- Carries the drive of a robot's first wrist axis at the end of the forearm.
- Datum: the wrist's centre; z up the forearm, y along the drive's axis.
- Forearm tube: end face at z = 38, 54 mm outside, 42 mm bore, four M3 threads on a 48 mm circle at 20° either side of the x axis.
- Drive: 50 mm across, mounting face at y = 23, body toward -y as far as y = -40. Pilot 30 mm; six M2 screws on a 44 mm circle, put in from +y.
- The moving wrist link begins at y = 28.
- A 3 mm cable comes down the tube's middle and runs toward -y to the drive's rear.
- Peak loads: 20 N m about y, 15 N m about x.
- 80 a year; one form must serve both arms.

The drive needs a face square to the tube's end, so the yoke is an angle: a 5 mm flange under the tube and a 4 mm lug at the drive. Only 4 mm fits, since the moving link starts 5 mm beyond the mounting face.

The 15 N m about x bends that thin lug. Near its top it is about 44 x 4 mm, a section modulus of 117 mm³, so the stress is about 130 MPa. That calls for 7075-T6, milled from the block in one piece.

A 6 mm fillet fills the inside corner. It ends at z = 27, 2 mm above the drive.

The flange has a 10 mm slot from its centre to the -y edge, so the cable lies in from the side. The screw pattern repeats after half a turn, so the same piece, turned round, serves the other arm.

The model, in build123d:

```python
"""Wrist yoke. About the wrist's first axis."""

import math
from dataclasses import dataclass
from build123d import *

WARM = 0.0004  # outer rings of the crossed rollers, as a share of the diameter: what their aluminium seats outgrow them by in 33 K
LEAD = 0.5  # lead-in chamfers
METRIC = {2: (0.4, 2.4, 3.8, 4.2, 1.5), 2.5: (0.45, 2.9, 4.5, 5, 2), 3: (0.5, 3.4, 5.5, 6, 2.5), 4: (0.7, 4.5, 7, 7.5, 3),
          5: (0.8, 5.5, 8.5, 9.5, 4), 6: (1, 6.6, 10, 11, 5), 8: (1.25, 9, 13, 14, 6)}
FOREARM = 238


@dataclass(frozen=True)
class Drive:
    """A hollow-shaft joint drive. z = 0 is its mounting face, the output looks to +z, the cable notch to +x."""
    name: str
    d: float
    length: float
    face: float  # the output flange stands this far out
    pilot: float
    flange: float
    seal: tuple  # outside, width
    roller: tuple  # crossed roller bearing: bore, outside, width
    lip: float  # wall in front of that bearing
    kind: str  # of reducer; both kinds turn their output against the motor
    mesh: float  # pitch circle of its flexspline, or of its ring of pins
    gear: float  # reducer's length
    hub: float  # thickness of the reducer's output disc
    ratio: int
    stator: tuple  # outside, bore, length
    ball: tuple  # rotor bearings: bore, outside, width
    tube: float  # wire tube, outside
    brake: bool
    mount: tuple  # screws into the reducer's ring: size, length, count, circle, plate under the head
    output: tuple  # screws into the reducer's output, likewise
    lid: tuple  # bolts from the cover through to the bearing cap: size, length, circle
    dowel: tuple  # through the flange into link and reducer: diameter, length
    room: float  # depth behind the board
    back: float  # the cover's end wall
    eye: float  # centre hole of board and cover
    cord: float  # of the O-ring under the board's rim
    tracks: tuple  # outside of the output and rotor encoder rings
    leads: tuple  # the motor's three wires: radius, first angle, step, thickness
    socket: tuple  # from radius, to radius, width, hole for a power pin
    tap: float  # fuse, A, on the socket's pin that feeds a thinner cable
    amps: tuple  # in the motor, at rated and at peak torque
    torque: tuple  # rated, peak, N m at the output
    grams: tuple  # crossed roller, reducer ring, reducer output, reducer input, stator, rotor
    rows: int = 1  # crossed roller bearings, side by side
    bears: tuple = ()  # mean and peak torque of a reducer that is stronger than its motor
    tie: int = 0  # length of the cap's own screws, from the front, where the bolts reach only the reducer's ring
    kin: "Drive" = None  # it is built of that drive's pieces,
    own: tuple = ()  # but for these

    front = property(lambda s: -s.lip - s.rows * s.roller[2])  # rear face of the crossed rollers
    shim = property(lambda s: s.front - SHIM + NIP)  # the reducer clamps both their rings from here
    joint = property(lambda s: s.front + s.roller[2] / 2)  # flange meets reducer
    nose = property(lambda s: s.front - s.hub - 0.5)  # front face of the reducer's input
    roller_seat = property(lambda s: round(s.roller[1] * (1 - WARM), 2))
    input_seal = property(lambda s: (s.ball[0], *ROTOR_SEALS[s.ball[0]][0]))
    tube_seal = property(lambda s: (s.tube, *ROTOR_SEALS[s.ball[0]][1]))
    spring = property(lambda s: (s.ball[1] - 0.2 - 2 * WAVES[s.ball[0]][0], s.ball[1] - 0.2))  # inside, outside
    neck = property(lambda s: s.front - SPIGOT)  # bearing cap meets reducer
    rear = property(lambda s: s.front - s.gear)
    coil = property(lambda s: s.rear - 0.5)  # the stator's seat
    plug = property(lambda s: s.back + s.room - s.length)  # cover meets carrier; rear face of the board
    deck = property(lambda s: s.plug + BOARD)  # its front face
    track = property(lambda s: s.deck + 2.1)  # the encoder rings clear the chips
    web = property(lambda s: s.deck + ENCODER_ROOM)  # carrier meets housing
    carrier = property(lambda s: s.web + CARRIER_WEB)
    board = property(lambda s: s.stator[0] - 0.2)
    rim = property(lambda s: s.stator[0] - 4 * s.cord)  # inside of carrier and cover
    skirt = property(lambda s: s.d - 2 * min(s.back, 1.5))  # the cover's lip goes round the carrier
    flat = property(lambda s: 0.47 * s.ball[0])  # on the shaft's nose, from the axis
    way = property(lambda s: s.plug - s.room * 0.575)  # level of the bus cable
    thread = property(lambda s: math.ceil(s.mount[1] - s.mount[4] + s.neck) + 1)  # depth of the ring's tapped holes
    tie_thread = property(lambda s: 6 * s.lid[0] * bool(s.tie))  # and of those in which the cap's screws meet the bolts

    def owner(self, part):
        return self.kin if self.kin and part not in self.own else self

    def piece(self, part):
        return f"{self.owner(part).name} {part}"


BOARD = 1.6
ENCODER_ROOM = 5
CARRIER_WEB = 2
SPIGOT = 1.2
SHIM, NIP = 0.2, 0.03  # a shim behind each ring of the crossed roller, picked from 0.15 to 0.45 in steps of 0.025, so that the ring stands so far proud of its pocket
ROTOR_SEALS = {25: ((32, 4), (27, 4)), 17: ((23, 3), (19, 3)), 10: ((14, 3), (11, 2))}  # by shaft: outside and width of the lip seals on it and on the wire tube
WAVES = {25: (1.7, 5), 17: (1.4, 4), 10: (1.1, 3)}  # by shaft: its width, and waves in a turn
WRIST = Drive("Wrist", 50, 48, 6, 30, 22, (27, 3), (20, 31, 5), 1.5, "strain wave", 35.6, 14.3, 3, -100, (39, 25, 10.5), (10, 15, 4), 7, False,
              (2, 16, 6, 44, 1.9), (2.5, 16, 4, 14, 2), (2, 45, 44), (3, 18), 5.2, 1.2, 11, 1, (18, 26), (14.3, 73, 86, 1), (9.5, 16, 8, 0.9), 0, (1.4, 3), (7, 15), (15, 52, 16, 14, 34, 12))


def seat(origin, out, toward):
    """A drive's place in a link: the middle of its mounting face, the way its output looks, and the way its cable leaves."""
    return Plane(origin, x_dir=toward, z_dir=out)


def polar(r, angle, x=0, y=0):
    return x + r * math.cos(math.radians(angle)), y + r * math.sin(math.radians(angle))


def ring(count, circle, start=None):
    """Hole centres on a circle; without a start, +x lies midway between two."""
    return [polar(circle / 2, (180 / count if start is None else start) + k * 360 / count) for k in range(count)]


def pairs(*points):
    """Each point and its mirror image in x."""
    return [(s * x, y) for x, y in points for s in (-1, 1)]


Y = Vector(0, 1, 0)
Z = Vector(0, 0, 1)
COVES = {"hip yaw": 10, "hip roll": 7, "shoulder": 8, "arm root": 10, "elbow": 16, "forearm": 6, "wrist": 6, "wrist link": 3}
WRIST_TUBE = (54, 42, -200)  # diameter, bore, end
WRIST_SCREWS = pairs(polar(24, 20), polar(24, -20))
WRIST_PITCH_SEAT = seat((0, 23, 0), Y, Z)


def outline(*corners):
    """A polygon through (x, y) or (x, y, corner radius)."""
    points, arcs = [Vector(c[0], c[1]) for c in corners], []
    for k, c in enumerate(corners):
        p, r = points[k], c[2] if len(c) > 2 else 0
        u, v = (points[k - 1] - p).normalized(), (points[(k + 1) % len(points)] - p).normalized()
        half = math.acos(max(-1, u.dot(v))) / 2
        arcs.append((p + u * (r / math.tan(half)), p + (u + v).normalized() * (r / math.sin(half) - r), p + v * (r / math.tan(half))) if r else (p, None, p))
    return closed(arcs)


def wrap(*circles):
    """The outline of a band laid counter-clockwise round circles (x, y, r); r = 0 is a corner."""
    normals, arcs = [], []
    for (x0, y0, r0), (x1, y1, r1) in zip(circles, circles[1:] + circles[:1]):
        normals.append(math.degrees(math.atan2(y1 - y0, x1 - x0) - math.acos((r0 - r1) / math.hypot(x1 - x0, y1 - y0))))
    for k, (x, y, r) in enumerate(circles):
        a, turn = normals[k - 1], (normals[k] - normals[k - 1]) % 360
        arcs.append([Vector(polar(r, a + turn * t, x, y)) if r or t != 0.5 else None for t in (0, 0.5, 1)])
    return closed(arcs)


def blend(r, *shapes):
    """Shapes joined into one, with a radius in each inside corner."""
    with BuildSketch() as joined:
        add(shapes)
        face, inside = joined.face(), []
        for corner in face.vertices():
            p = Vector(corner)
            way = sum((e % 0 if (e @ 0 - p).length < 1e-4 else -(e % 1) for e in face.edges() if min((e @ t - p).length for t in (0, 1)) < 1e-4 and not e.is_closed), Vector())
            if way.length > 0.01 and not face.is_inside(p + way.normalized() * 0.05):
                inside.append(corner)
        fillet(inside, r)
    return joined.face()


def closed(arcs):
    edges = []
    for (a, middle, b), following in zip(arcs, arcs[1:] + arcs[:1]):
        if middle is not None:
            edges.append(Edge.make_three_point_arc(a, middle, b))
        if (following[0] - b).length > 1e-6:
            edges.append(Edge.make_line(b, following[0]))
    return Face(Wire(edges))


def box(x0, x1, y0, y1, r=0):
    return outline((x0, y0, r), (x1, y0, r), (x1, y1, r), (x0, y1, r))


def disc(d, at=(0, 0)):
    return Face(Wire.make_circle(d / 2, Plane((*at, 0))))


def slot(a, b, width):
    return wrap((*a, width / 2), (*b, width / 2))


ADD = Mode.ADD
CUT = Mode.SUBTRACT
SIDE, FRONT, TOP = Plane.YZ, Plane.XZ, Plane.XY  # sketches in (y, z), (x, z), (x, y)


def pad(sketch, plane, a, b, mode=ADD):
    """Extrudes a sketch, or several, between two levels above the plane."""
    faces = sketch if isinstance(sketch, list) else [sketch]
    extrude([f.moved(plane.offset(min(a, b)).location) for f in faces], abs(b - a), dir=plane.z_dir, mode=mode)


def along_x(sketch, a, b, mode=ADD):
    pad(sketch, SIDE, a, b, mode)


def along_y(sketch, a, b, mode=ADD):
    pad(sketch, FRONT, -a, -b, mode)


def along_z(sketch, a, b, mode=ADD):
    pad(sketch, TOP, a, b, mode)


def turn(profile, plane=TOP, at=((0, 0),), mode=ADD):
    """Revolves a profile of (diameter, z) or (diameter, z, corner radius) about the plane's normal, at each point."""
    half = outline(*[(p[0] / 2, *p[1:]) for p in profile]).moved(FRONT.location)
    with BuildPart() as feature:
        revolve(half, Axis.Z)
    add([feature.part.moved(plane.location * Pos(*p)) for p in at], mode=mode)


def facing(axis, level):
    """The plane at that level whose normal is the axis, and a function that brings a sketch's points onto it."""
    base = SIDE if axis.X else FRONT if axis.Y else TOP
    plane = seat(Vector(*map(abs, axis)) * level, axis, base.x_dir)
    return plane, lambda points: [(u, v * plane.y_dir.dot(base.y_dir)) for u, v in points]


def holes(axis, level, points, profile):
    """Holes into the face that looks along the axis; the profile is (diameter, depth) from the mouth in."""
    plane, onto = facing(axis, level)
    turn([(0, -profile[0][1]), *[(d, -depth) for d, depth in profile], (0, -profile[-1][1])], plane, onto(points), CUT)


def plain(d, depth):
    return [(d, 0), (d, depth)]


def cleared(size, depth):
    return plain(METRIC[size][1], depth)


def screw_circle(screws, plane, start, top):
    size, _, count, circle, under = screws
    _, clear, _, wide, _ = METRIC[size]
    turn([(0, start - 1), (clear, start - 1), (clear, start + under), (wide, start + under), (wide, top + 3), (0, top + 3)], plane, ring(count, circle), CUT)


def cove(corner, u, v, r):
    """The room between a bracket's legs, which run from the corner along u and v, each 1 or -1; it is cut out, and leaves a fillet."""
    x, y = corner
    return outline((x, y, r), (x + u * 200, y), (x + u * 200, y + v * 200), (x, y + v * 200))


def drive_mount(drive, plane, thick):
    """In the plate that carries a drive: the H7 bore for its pilot and the counterbored screw circle."""
    turn([(0, 0), (drive.pilot + 2 * LEAD, 0), (drive.pilot, LEAD), (drive.pilot, thick), (0, thick)], plane, mode=CUT)
    screw_circle(drive.mount, plane, 0, thick)


(d, bore, end), y = WRIST_TUBE, WRIST_PITCH_SEAT.origin.Y
z, r = end + FOREARM, COVES["wrist"]
with BuildPart() as yoke:
    along_z(blend(3, disc(d), box(-22, 22, 0, y + 4)), z - 5, z)
    along_y(wrap((0, 0, WRIST.d / 2), (22, z - 5, 0), (-22, z - 5, 0)), y - r, y + 4)
    along_x(cove((y, z - 5), -1, -1, r), -30, 30, CUT)
    drive_mount(WRIST, WRIST_PITCH_SEAT, 4)
    along_z(slot((0, 0), (0, -d), 10), z - 5, z, CUT)
    holes(-Z, z - 5, WRIST_SCREWS, cleared(3, 5))

result = yoke.part
```
